An aileron 440 mm long needs a bearing at its middle, so that its thin hinge rod doesn't bow. Design the piece that holds this bearing. The datum is the hinge axis.

The bearing is a flanged polymer bush, 5.5 mm outside and 4 mm long with its 0.75 mm flange. The wing ends in a flat upright web of ASA sheet, whose face is 8 mm ahead of the axis. At the aileron's middle a 2 mm wing rib of ASA, the aileron rib, is bonded to the web's front and backs it. The aileron's nose is round, 5 mm in radius about the axis, and has a slot 5 mm wide that reaches 6 mm behind the axis. The aileron swings 25° each way and must not touch the piece. Nothing should stand out of the nose's outline.

Load: up to 20 N across the axis, with the servo stalled. Outdoor use. 120 a year.

The web is ASA, so the lug is ASA too: solvent cement then welds the two, and they grow alike with warmth. It is cut by laser from 3 mm sheet, which leaves 1 mm each side in the 5 mm slot and suits the bush's length.

Round the axis the lug has a radius of 4.3 mm. That stays inside the 5 mm nose and leaves 1.55 mm of wall round the bush. A straight shank of the same 8.6 mm width runs forward to the web.

At the hole, 20 N over 3.1 x 3 mm is 2.2 MPa. At the web, 20 N x 7.9 mm bends the glued end with about 4 MPa. Both are low for ASA.

The part in CadQuery (millimetres):

```python
"""Hinge lug. An aileron's middle bearing, bonded to the web behind the aileron rib."""

import cadquery as cq

SEAM = 0.09
PLY = 3
WEB_BACK = 8
BUSH_D = 5.5
LUG_R = 4.3

result = (
    cq.Workplane("XY")
    .moveTo(SEAM - WEB_BACK, -LUG_R)
    .lineTo(0, -LUG_R)
    .threePointArc((LUG_R, 0), (0, LUG_R))
    .lineTo(SEAM - WEB_BACK, LUG_R)
    .close()
    .moveTo(0, 0)
    .circle(BUSH_D / 2)
    .extrude(PLY)
)
```
